Behind a servo motor's housing, this part carries the rear bearing, the resolver and two cable receptacles. Measured rearward from the housing joint, where it enters a 63 mm bore 4.5 deep, the 26 x 8 bearing starts at 1 and must slide, pushed forward by a 60 N spring that works in 1.5 mm; the resolver's 37 mm rim starts at 12.5 and is turned to set it, and a lid with a 62.95 mm pilot 4 long closes the part at 31. The receptacles have 25 mm square bases, screws 19.8 apart and 19 mm O-rings; they stand side by side on top, 30 apart and centred at 14, need an earth contact, and have wired connectors, 10 x 5 x 17 plus a barb 1.4 wide and 0.5 high on top, that must pass in from outside. Two stator plugs, up to 10 wide and 5.9 high, come through from the front at 22.5 from the axis. Four M4 screws on a 59 mm square and a 3 mm dowel 35 from the axis fix the part to the housing; four M3 screws, also 35 from the axis, hold the lid. In the chamber, three M2.5 screws at 21.4 from the axis clamp the resolver; at 22.3, two more hold the posts of a lead carrier, and an M3 screw holds the earth lug. The bearing load is 28 N, hose water must stay out, and 2,000 are made a year.

Most of the work lies inside, so the outside comes ready from a 6063-T6 extrusion; bearing loads of 28 N ask no more of the alloy. Its top is flat, so the receptacles sit on pads milled only 0.2 mm deep. The pads are left unpainted and earth the bases.

The bearing bore is 26.02, so the ring slides, and an O-ring in a 1.3 mm deep groove keeps it from turning. The spring's seat lies 1.5 behind the bearing. A recess 2.5 deep centres the resolver while it is turned.

A 16 mm hole under each receptacle runs into a 14 mm bay of the chamber, so its connectors drop straight in while the chamber is empty. The stator's plugs pass through 12 mm holes, stepped to 13.8 for soft bushes. Those holes break 2 mm into the resolver's recess, so the plugs go through before the resolver is fitted. Two notches 1.5 deep in the rear face let a blade lift the lid off its O-ring.

CAD program (FreeCAD, mm):

```python
"""Rear shield. Rear bearing, resolver chamber and seat of the receptacles. Origin: the middle of its joint with the housing; Z runs rearward, and Y up to the receptacles."""

import FreeCAD as App
import Part
from FreeCAD import Vector
from math import cos, radians, sin, tan

SIDE = 70
HALF = SIDE / 2
CORNER_R = 6
SHIELD_L = 31
GROOVES, GROOVE_PITCH = 5, 13
GROOVE_W, GROOVE_DEPTH = 2, 0.5
LEAD_IN = 0.5
EDGE_BREAK = 0.3
SCREW_PCD = 70
SHIELD_SCREW_PITCH = 59
COVER_SCREW_ANGLES = (33, 147, 213, 327)
M4_CLEAR, M4_SINK_D, M4_SINK = 4.5, 7.5, 4.5
TAP_DRILL = {2.5: 2.05, 3: 2.5, 4: 3.3}
THREAD_DEPTH = {2.5: 6.5, 3: 8, 4: 10}
DRILL_DEPTH = {2.5: 7.5, 3: 9.5, 4: 12}
DRILL_POINT = 118
DOWEL_ANGLES = (240, 300)
DOWEL_DEPTH = 5
DOWEL_SLIP_D = 3.1
PILOT_BORE, PILOT_PLAY, PILOT_L, PILOT_SEAT_L = 63, 0.05, 4, 4.5
PILOT_D = PILOT_BORE - PILOT_PLAY
PILOT_ID = 59
ORING_CORD = 1.5
ORING_GROOVE_D, ORING_GROOVE_W = 60.6, 2
CREEP_GROOVE_DEPTH = 1.3
REAR_BEARING = (10, 15.1, 26, 8)  # bore, inner ring, outside, width
REAR_BEARING_PLAY = 0.02  # the outer ring floats
WALL_FRONT, WALL_REAR = 1, 15  # the shield's bearing wall, from its joint face
REAR_CREEP_AT = WALL_FRONT + REAR_BEARING[3] / 2  # its O-ring
SPRING_ROOM = 1.5
SHIELD_BORE, CHAMBER_D = 21, 52
RESOLVER_D = 37
RESOLVER_SEAT = 2.5
CLAMP_R, CLAMP_ANGLES = 21.4, (90, 210, 330)
EARTH_R = 22.3
EARTH_ANGLE = 15
BUSH_R, BUSH_ANGLES = 22.5, (300, 240)  # phases, thermistors
BUSH_BORE = 12
BUSH_L = 10
BUSH_HOLE_D = 13.8
POST_R = 22.3
POST_ANGLES = (180, 270)
PRY_W, PRY_REACH, PRY_DEPTH, PRY_R, PRY_X = 6, 2.5, 1.5, 1.5, 17.5  # two notches in the shield, to lever the cover off its O-ring
PLUG_AT, PLUG_PITCH = 14, 30  # from the shield's joint face; across
BASE_SIDE = 25
BASE_R = 2.6
BASE_SCREW_PITCH = 19.8
BASE_RING_ID, BASE_GROOVE_W, BASE_GROOVE_DEPTH = 19, 2.5, 1.2  # for an O-ring 19 x 1.5 under each base
BASE_GROOVE_D = BASE_RING_ID + ORING_CORD
PAD_PLAY, PAD_DEPTH = 0.3, 0.2  # each base stands on a milled pad without paint, which earths it
PAD_Y = HALF - PAD_DEPTH
LEAD_HOLE_D, LEAD_HOLE_FLOOR, BAY_D, BAY_Y = 16, 18.5, 14, 16  # a socket drops through its lead hole into a bay of the chamber
Z_AXIS = Vector(0, 0, 1)


def polar(r, angle):
    return r * cos(radians(angle)), r * sin(radians(angle))


def square(pitch):
    return [(x * pitch / 2, y * pitch / 2) for x, y in ((1, 1), (-1, 1), (-1, -1), (1, -1))]


SHIELD_SCREWS = square(SHIELD_SCREW_PITCH)
COVER_SCREWS = [polar(SCREW_PCD / 2, a) for a in COVER_SCREW_ANGLES]
REAR_DOWEL = polar(SCREW_PCD / 2, DOWEL_ANGLES[1])
CLAMPS = [polar(CLAMP_R, a) for a in CLAMP_ANGLES]
EARTH = polar(EARTH_R, EARTH_ANGLE)
POSTS = [polar(POST_R, a) for a in POST_ANGLES]
PRY_NOTCHES = [(PRY_X, HALF), (-PRY_X, -HALF)]
BUSHES = [polar(BUSH_R, a) for a in BUSH_ANGLES]
POWER_X, SIGNAL_X = PLUG_PITCH / 2, -PLUG_PITCH / 2
BAYS = [(x, BAY_Y) for x in (POWER_X, SIGNAL_X)]
BASE_SCREWS = square(BASE_SCREW_PITCH)


def turned(steps):
    """A turned piece, from its (diameter, z) corners."""
    points = [Vector(d / 2, 0, z) for d, z in steps]
    section = Part.Face(Part.makePolygon(points + points[:1]))
    return Part.makeSolid(section.revolve(Vector(0, 0, 0), Z_AXIS, 360))


def blind_hole(d, depth, core=None, core_depth=None):
    """A hole down from z = 0: d to depth, then its drilled core and the drill's point."""
    core, core_depth = core or d, core_depth or depth
    steps = [(0, 0), (d, 0), (d, -depth)] + [(core, -depth), (core, -core_depth)] * (core != d)
    return turned(steps + [(0, -core_depth - core / 2 / tan(radians(DRILL_POINT / 2)))])


def tapped_hole(d):
    return blind_hole(d, THREAD_DEPTH[d], TAP_DRILL[d], DRILL_DEPTH[d])


def counterbored_hole(d, sink_d, sink, depth):
    """A hole down from z = 0, with its counterbore."""
    return turned([(0, 0), (sink_d, 0), (sink_d, -sink), (d, -sink), (d, -depth), (0, -depth)])


def facing_front(points, z):
    """Places on a face that looks toward the shaft end."""
    return [App.Placement(Vector(x, y, z), App.Rotation(Vector(1, 0, 0), 180)) for x, y in points]


def facing_rear(points, z):
    return [App.Placement(Vector(x, y, z), App.Rotation()) for x, y in points]


def copies(shape, places):
    return [shape.transformed(place.toMatrix()) for place in places]


def pilot(z, way):
    """The corners of a pilot that stands on the face at z, from its root to its tip, with the O-ring's groove."""
    land = (PILOT_L - ORING_GROOVE_W) / 2
    return [(d, z + way * h) for d, h in (
        (PILOT_D, 0), (PILOT_D, land), (ORING_GROOVE_D, land), (ORING_GROOVE_D, PILOT_L - land), (PILOT_D, PILOT_L - land),
        (PILOT_D, PILOT_L - EDGE_BREAK), (PILOT_D - 2 * EDGE_BREAK, PILOT_L))]


def creep_groove(bore, z):
    """The corners of the O-ring's groove about z in a bearing seat, from front to rear."""
    floor, front, rear = bore + 2 * CREEP_GROOVE_DEPTH, z - ORING_GROOVE_W / 2, z + ORING_GROOVE_W / 2
    return [(bore, front), (floor, front), (floor, rear), (bore, rear)]


def upright_edges(shape):
    return [e for e in shape.Edges if abs(e.Vertexes[0].Z - e.Vertexes[-1].Z) > 0.01]


def rounded_plate(width, height, r, thickness):
    """A plate on z = 0, centred, with round corners."""
    plate = Part.makeBox(width, height, thickness, Vector(-width / 2, -height / 2, 0))
    return plate.makeFillet(r, upright_edges(plate))


def body_length(length):
    """A rounded square with shallow round grooves and a flat top, chamfered at the front end that makes the seam between housing and shield."""
    body = Part.makeBox(SIDE, SIDE, length, Vector(-HALF, -HALF, 0))
    body = body.makeFillet(CORNER_R, [e for e in upright_edges(body) if e.CenterOfMass.y < 0])
    body = body.makeFillet(LEAD_IN, [e for e in upright_edges(body) if e.CenterOfMass.y > 0])
    body = body.makeChamfer(EDGE_BREAK, [e for e in body.Edges if e.CenterOfMass.z < 0.01])
    groove_r = (GROOVE_W ** 2 / 4 + GROOVE_DEPTH ** 2) / (2 * GROOVE_DEPTH)
    grooves = []
    for angle in (0, 180, 270):
        for i in range(GROOVES):
            y = (i - (GROOVES - 1) / 2) * GROOVE_PITCH
            groove = Part.makeCylinder(groove_r, length, Vector(HALF + groove_r - GROOVE_DEPTH, y, 0))
            groove.rotate(Vector(0, 0, 0), Z_AXIS, angle)
            grooves.append(groove)
    return body.cut(grooves)


def make_tube(outside, bore, length):
    return Part.makeCylinder(outside / 2, length).cut(Part.makeCylinder(bore / 2, length))


bearing_d, spring_seat = REAR_BEARING[2] + REAR_BEARING_PLAY, WALL_FRONT + REAR_BEARING[3] + SPRING_ROOM
pad = rounded_plate(BASE_SIDE + 2 * PAD_PLAY, BASE_SIDE + 2 * PAD_PLAY, BASE_R + PAD_PLAY, PAD_DEPTH)

shield = body_length(SHIELD_L)
shield = shield.fuse(turned([(0, 0), *pilot(0, -1), (0, -PILOT_L)])).removeSplitter()
inside = turned([
    (0, -PILOT_L), (PILOT_ID + 2 * LEAD_IN, -PILOT_L), (PILOT_ID, LEAD_IN - PILOT_L), (PILOT_ID, WALL_FRONT),
    (bearing_d + 2 * LEAD_IN, WALL_FRONT), (bearing_d, WALL_FRONT + LEAD_IN), *creep_groove(bearing_d, REAR_CREEP_AT),
    (bearing_d, spring_seat), (SHIELD_BORE, spring_seat),
    (SHIELD_BORE, WALL_REAR - RESOLVER_SEAT), (RESOLVER_D, WALL_REAR - RESOLVER_SEAT), (RESOLVER_D, WALL_REAR - EDGE_BREAK),
    (RESOLVER_D + 2 * EDGE_BREAK, WALL_REAR), (CHAMBER_D, WALL_REAR), (CHAMBER_D, SHIELD_L - PILOT_SEAT_L),
    (PILOT_BORE, SHIELD_L - PILOT_SEAT_L), (PILOT_BORE, SHIELD_L - LEAD_IN), (PILOT_BORE + 2 * LEAD_IN, SHIELD_L), (0, SHIELD_L)])
inside.rotate(Vector(0, 0, 0), Z_AXIS, BUSH_ANGLES[0])  # the seam falls in a bush's hole
shield = shield.cut(inside)

bush_hole = counterbored_hole(BUSH_BORE, BUSH_HOLE_D, BUSH_L, SHIELD_L)
shield = shield.cut(copies(bush_hole, facing_front(BUSHES, WALL_FRONT)))

bay = Part.makeCylinder(BAY_D / 2, SHIELD_L)
bay.rotate(Vector(0, 0, 0), Z_AXIS, -90)  # the seam falls in the open chamber
shield = shield.cut(copies(bay, facing_rear(BAYS, WALL_REAR)))

notch = rounded_plate(PRY_W, 2 * PRY_REACH, PRY_R, PRY_DEPTH)
shield = shield.cut(copies(notch, facing_rear(PRY_NOTCHES, SHIELD_L - PRY_DEPTH)))

screw_hole = counterbored_hole(M4_CLEAR, M4_SINK_D, M4_SINK, SHIELD_L)
shield = shield.cut(copies(screw_hole, facing_rear(SHIELD_SCREWS, SHIELD_L)))
shield = shield.cut(copies(tapped_hole(3), facing_rear(COVER_SCREWS, SHIELD_L) + facing_rear([EARTH], WALL_REAR)))
shield = shield.cut(copies(tapped_hole(2.5), facing_rear(CLAMPS + POSTS, WALL_REAR)))
shield = shield.cut(copies(blind_hole(DOWEL_SLIP_D, DOWEL_DEPTH), facing_front([REAR_DOWEL], 0)))

plugs = [App.Placement(Vector(x, PAD_Y, PLUG_AT), App.Rotation(Vector(1, 0, 0), -90)) for x in (POWER_X, SIGNAL_X)]
lead_hole_l = PAD_Y - LEAD_HOLE_FLOOR
lead_hole = Part.makeCylinder(LEAD_HOLE_D / 2, lead_hole_l, Vector(0, 0, -lead_hole_l))
ring_groove = make_tube(BASE_GROOVE_D + BASE_GROOVE_W, BASE_GROOVE_D - BASE_GROOVE_W, BASE_GROOVE_DEPTH)
ring_groove.translate(Vector(0, 0, -BASE_GROOVE_DEPTH))
for tool in (pad, lead_hole, ring_groove, *copies(tapped_hole(2.5), facing_rear(BASE_SCREWS, 0))):
    shield = shield.cut(copies(tool, plugs))

result = shield.removeSplitter()
Part.show(result)
```
